Design the shaft that carries a track sprocket from its gearbox. Measure from the outer end of the gearbox's hollow shaft, outward positive.

- Hollow shaft: bore 25, from -90 to 0, keyway 8 wide. Access from the inner end is through a 44 mm opening.
- Ball bearing 25 × 52 × 15, its inner ring from 20 to 35.
- Loose spacer tube, bore 26, from 35 to 89.
- Sprocket hub: bore 25, keyway 8 wide, from 89 to 121.

The track pulls sideways at 97 with up to 1,150 N, and the torque peaks at 110 N m in both directions. The machine reverses all day, so nothing may work loose along the axis. The shaft must not stand out past 172, the edge of the track. Mud and water reach the outer end. We build 800 a year.

The bores fix 25 mm, so I check that first. The pull acts 69.5 beyond the bearing's middle: 80 N m, or 52 MPa. Torque adds 36 MPa in shear, together about 81 MPa. C45 carries that without hardening.

The shaft is turned from bar, 234 long. A collar of 30, from 0 to 20, sits between hollow shaft and bearing and places both. The bearing seat is 25.00; the other fits are 24.98, so that gearbox and hub slide on.

Round-ended keyways are milled, 50 long in the gearbox and 25 in the hub. The short key has 17 × 3 mm of flank: 8,800 N / 51 mm² = 173 MPa.

The outer end has an M20 × 1.5 thread with a relief groove, and a 4 mm cross hole so that a split pin locks a castle nut against reversing. The inner end stops 1 short of the hollow shaft and is tapped M10, so a cap can pull the collar tight.

The model, in build123d:

```python
"""Drive shaft, drawn along z, outward positive; the outer end of the gearbox's hollow shaft, the brief's zero, lies at z = 303."""

import math
from build123d import *

PITCH = {3: 0.5, 4: 0.7, 5: 0.8, 6: 1, 8: 1.25, 10: 1.5, 12: 1.75, 20: 2.5}
PLATE = 4
FRAME_X = 308
TRACK_X = 400
SPROCKET_T = 8
DRIVE_HUB_L = 32
DRIVE_HUB_X = TRACK_X - SPROCKET_T
SHAFT_D, COLLAR_D, COLLAR_L, SHAFT_THREAD, SHAFT_END_X, SPLIT_PIN_X = 25, 30, 20, 20, 448, 440
KEY = (8, 7, 4)  # DIN 6885 for a shaft of 25: width, height, depth in the shaft
REDUCER_W = 92
REDUCER_X = FRAME_X - PLATE - REDUCER_W / 2
QUILL_L = REDUCER_W - 2
COLLAR_X = REDUCER_X + QUILL_L / 2
DRIVE_BEARING = (25, 33.6, 52, 15)  # 6205
DRIVE_BEARING_X = COLLAR_X + COLLAR_L
DRIVE_KEY_X, DRIVE_KEY_L, QUILL_KEY_L = DRIVE_HUB_X + 15, 25, 50


def outline(points, mode=Mode.ADD):
    """Adds a polygon to the sketch; a third number rounds that corner."""
    corners, edges = [], []
    for before, here, after in zip(points[-1:] + points[:-1], points, points[1:] + points[:1]):
        p = Vector(*here[:2])
        if len(here) == 2:
            corners.append((p, p))
            continue
        a, b = (Vector(*before[:2]) - p).normalized(), (Vector(*after[:2]) - p).normalized()
        half = math.radians(a.get_angle(b)) / 2
        back = here[2] / math.tan(half)
        corners.append((p + a * back, p + b * back))
        edges.append(Edge.make_three_point_arc(p + a * back, p + (a + b).normalized() * (here[2] / math.sin(half) - here[2]), p + b * back))
    edges += [Edge.make_line(a[1], b[0]) for a, b in zip(corners, corners[1:] + corners[:1]) if (a[1] - b[0]).length > 1e-6]
    add(Face(Wire.combine(edges)[0]), mode=mode)


def rod(d, a, b, mode=Mode.ADD):
    """A cylinder from a to b."""
    add(Solid.make_cylinder(d / 2, math.dist(a, b), Plane(a, z_dir=Vector(b) - Vector(a))), mode=mode)


def turned(profile):
    """A piece turned about z from its (radius, z) section."""
    with BuildPart() as piece:
        with BuildSketch(Plane.XZ):
            outline(profile)
        revolve(axis=Axis.Z)
    return piece.part


def key_seat(shaft, key, z, length):
    """The pocket for a round-ended key on the +x side of a shaft."""
    with BuildPart() as pocket:
        with BuildSketch(Plane.YZ.offset(shaft / 2 - key[2])):
            with Locations((0, z)):
                SlotOverall(length, key[0], rotation=90)
        extrude(amount=key[1])
    return pocket.part


SHAFT_START_X = COLLAR_X - QUILL_L + 1
SHAFT_STEP_X = DRIVE_HUB_X + DRIVE_HUB_L - 1
SHAFT_TAP, PIN_HOLE_D, RELIEF_W = 26, 4, 3.15


def drive_shaft_section():
    r, big, end, a, b = SHAFT_D / 2 - 0.01, COLLAR_D / 2, SHAFT_THREAD / 2, SHAFT_START_X, SHAFT_STEP_X
    seat = DRIVE_BEARING_X + DRIVE_BEARING[3]
    return [(0, a), (r - 1, a), (r, a + 1), (r, COLLAR_X), (big, COLLAR_X), (big, DRIVE_BEARING_X), (SHAFT_D / 2, DRIVE_BEARING_X), (SHAFT_D / 2, seat), (r, seat + 1), (r, b - 0.5), (r - 0.5, b),
            (end - 1.1, b), (end - 1.1, b + RELIEF_W), (end, b + RELIEF_W), (end, SHAFT_END_X - 1.2), (end - 1.2, SHAFT_END_X), (0, SHAFT_END_X)]


with BuildPart() as shaft:
    add(turned(drive_shaft_section()))
    add(key_seat(SHAFT_D, KEY, REDUCER_X, QUILL_KEY_L), mode=Mode.SUBTRACT)
    add(key_seat(SHAFT_D, KEY, DRIVE_KEY_X, DRIVE_KEY_L), mode=Mode.SUBTRACT)
    rod(10, (0, 0, SHAFT_START_X), (0, 0, SHAFT_START_X + SHAFT_TAP), Mode.SUBTRACT)
    rod(10 - PITCH[10], (0, 0, SHAFT_START_X), (0, 0, SHAFT_START_X + SHAFT_TAP + 4), Mode.SUBTRACT)
    rod(PIN_HOLE_D, (-COLLAR_D, 0, SPLIT_PIN_X), (COLLAR_D, 0, SPLIT_PIN_X), Mode.SUBTRACT)

result = shaft.part
```
